Last gear in the drive of a toy car. It sits on the rear axle and turns both rear wheels.

Lengths are from the axle's far end.
- Axle: plain steel wire, 2 mm thick, 18 mm above the ground. It moves 0.5 mm each way.
- Mating pinion: nylon, 10 teeth of module 1, shifted out 0.3 modules, teeth from 32.8 to 39.3 mm. It moves 0.3 mm each way.
- Centres are 16.5 mm apart. They belong to different pieces, so allow for 0.4 mm of error either way.
- Reduction: 2.3 to 1.
- A fixed plate stands at 30.5 mm, and a larger wheel turns beyond 39.3 mm.
- Behind the gear stands a fixed board, its face 13.05 mm from the axle's centre.
- Stay 4 mm off the ground.
- Torque: up to 16 N mm with the motor stalled. The gear must not slip on the axle.
- 50,000 a year, fitted to the axle before packing.

A ratio of 2.3 on 10 teeth asks for 23. The pinion is shifted out, so I shift this gear in by the same 0.3 modules and keep the 16.5 mm centres. Over its teeth it is 24.4 mm and clears the ground by 5.8 mm, but the board behind it by only 0.85 mm.

The centres may be 0.4 mm out, so I thin the teeth for 0.36 mm of backlash. The flanks would bind only at 0.36 / (2 x tan 20°) = 0.49 mm too close, and I count on 0.45 mm. The price is some rattle.

It is moulded in acetal, which runs well against the nylon pinion. The teeth are 3 mm wide, from 33.8 to 36.8 mm, and stay on the pinion wherever the two shafts float. Web and rim are about 1.5 mm thick, so they cool alike.

The wire is plain, so the grip comes from the bore. Three narrow ribs leave 1.9 mm for a 2 mm axle and crush as it is pressed in. The hub is 5 mm long, to give them length. Their grip at 16 N mm is to be tested.

The model, in FreeCAD:

```python
"""Axle gear. Its flat face is on z = 0, 36.8 mm from the axle's far end, and z points away from that end."""

from math import acos, cos, pi, radians, sin, sqrt, tan

import FreeCAD as App
import Part
from FreeCAD import Vector

SHAFT_D = 2
BITE = 0.1  # a hub's bore is so much under its shaft
HUB_D = 4.8
DRAFT = 1
COARSE = 1
SHIFT = 0.3
BACKLASH = 0.36
GEAR_TEETH = 23
GEAR_W = 3
GEAR_L = 5
WEB = 1.5


def ribbed_bore(d, z0, z1):  # three flutes leave narrow ribs, which crush on a plain shaft with a hand's force
    bore = Part.makeCylinder((d - BITE) / 2, z1 - z0, Vector(0, 0, z0))
    flutes = []
    for n in range(3):
        turn = 2 * pi * n / 3
        centre = Vector(0.4 * cos(turn), 0.4 * sin(turn), z0)
        flutes.append(Part.makeCylinder(d / 2 - 0.23, z1 - z0, centre))
    return bore.multiFuse(flutes).removeSplitter()


def teeth(count, width, module, wheel=False):
    """A solid gear under z = 0, with involute teeth of 20 degrees; one tooth is on +x. A pinion is shifted out, and its wheel
    shifted in and thinned. The roots are round and deep, so that a pair runs from 0.45 modules under its centre distance
    to 0.5 over."""
    pitch, angle = module * count / 2, radians(20)
    shift, thinning = (-SHIFT, BACKLASH) if wheel else (SHIFT, 0)
    base, tip, root = pitch * cos(angle), pitch + (shift + 1) * module, pitch + (shift - 1.6) * module
    foot = max(base, root + 0.35 * module)
    half = (pi / 2 + 2 * shift * tan(angle) - thinning) / count + tan(angle) - angle

    def flank(r, side, tooth):
        roll = acos(min(base / r, 1))
        turn = side * (half - tan(roll) + roll) + 2 * pi * tooth / count
        return Vector(r * cos(turn), r * sin(turn), 0)

    middle = (foot + tip) / 2
    outline = []
    for n in range(count):
        outline += [
            Part.Arc(flank(foot, -1, n), flank(middle, -1, n), flank(tip, -1, n)).toShape(),
            Part.LineSegment(flank(tip, -1, n), flank(tip, 1, n)).toShape(),
            Part.Arc(flank(tip, 1, n), flank(middle, 1, n), flank(foot, 1, n)).toShape(),
            Part.Arc(flank(foot, 1, n), flank(root, 0, n + 0.5), flank(foot, -1, (n + 1) % count)).toShape(),
        ]
    return Part.Face(Part.Wire(outline)).extrude(Vector(0, 0, -width))


def hub(end, d=HUB_D):
    """A boss from z = 0 to end, on either side."""
    end_r = d / 2 - abs(end) * tan(radians(DRAFT))
    return Part.makeCone(d / 2, end_r, abs(end), Vector(0, 0, 0), Vector(0, 0, end))


def core_out(inner, outer):
    """Leaves a web between these radii."""
    r = 0.5
    m = r * (1 - sqrt(0.5))  # from a corner to the middle of its round, along x and z
    a = Vector(inner, 0, -GEAR_W)
    b = Vector(inner, 0, -WEB - r)
    c = Vector(inner + r, 0, -WEB)
    d = Vector(outer - r, 0, -WEB)
    e = Vector(outer, 0, -WEB - r)
    f = Vector(outer, 0, -GEAR_W)
    profile = Part.Wire(
        [
            Part.LineSegment(a, b).toShape(),
            Part.Arc(b, Vector(inner + m, 0, -WEB - m), c).toShape(),
            Part.LineSegment(c, d).toShape(),
            Part.Arc(d, Vector(outer - m, 0, -WEB - m), e).toShape(),
            Part.LineSegment(e, f).toShape(),
            Part.LineSegment(f, a).toShape(),
        ]
    )
    return Part.Face(profile).revolve(Vector(0, 0, 0), Vector(0, 0, 1), 360)


result = (
    teeth(GEAR_TEETH, GEAR_W, COARSE, wheel=True)
    .cut(core_out(HUB_D / 2 + 0.2, COARSE * GEAR_TEETH / 2 - 3.5))
    .fuse(hub(-GEAR_L))
    .cut(ribbed_bore(SHAFT_D, -GEAR_L, 0))
    .removeSplitter()
)
Part.show(result)
```
